Ships' radio messages at 162 MHz are picked up by a straight antenna that stands out from one face of a small satellite, fixed from launch on. Its root is bonded into an insulating socket of 22.1 mm bore, 14 mm deep from the datum at its foot, and four M2.5 screws cross it radially 7 mm up, 90 degrees apart; a stiffening sleeve, 20 mm outside and 120 long, is bonded inside from the foot with silver epoxy, which carries the signal from the tube to the sleeve and on to the receiver's lead. There is 550 mm of free length, the launch brings 10 g, no natural frequency may lie under 90 Hz, and two antennas are needed a year.

A quarter wave at 162 MHz is 463 mm. The antenna is 480 mm long, 4% over, and the receiver's input has to be matched to it.

Stiffness for little mass asks for a thin tube: 22 mm outside with a 0.9 mm wall, about 77 g in 6061-T6. With 466 mm free of the socket, a plain clamped tube rings at about 97 Hz, and the sleeve stiffens the root further. A solid 10 mm rod would ring at about 33 Hz. At 10 g the root sees 6 MPa, so frequency settles the section, not strength.

The 20.2 mm bore leaves 0.1 mm a side for the sleeve's adhesive.

A tube of 22 by 0.9 mm is not a common stock size in this alloy, so one of 22 by 1 mm is bought and its 20 mm bore honed to 20.2 mm. The tube is sawn to length, cross-drilled with four 2.9 mm holes and polished. The holes lie inside the socket, where the bond supports the wall.

The model, in CadQuery:

```python
"""Monopole."""

import cadquery as cq

CLEARANCE = {2: 2.4, 2.5: 2.9, 3: 3.4}
POLE, POLE_LENGTH = 22, 480
HUB_SCREW_HEIGHT = 7
POLE_WALL = 0.9


def make_ring(outside, inside, height):
    return cq.Workplane("XY").circle(outside / 2).circle(inside / 2).extrude(height)


def make_monopole():
    part = make_ring(POLE, POLE - 2 * POLE_WALL, POLE_LENGTH)
    for plane in ("XZ", "YZ"):
        drill = (
            cq.Workplane(plane, origin=(0, 0, HUB_SCREW_HEIGHT))
            .circle(CLEARANCE[2.5] / 2)
            .extrude(POLE, both=True)
        )
        part = part.cut(drill)
    return part


result = make_monopole()
```
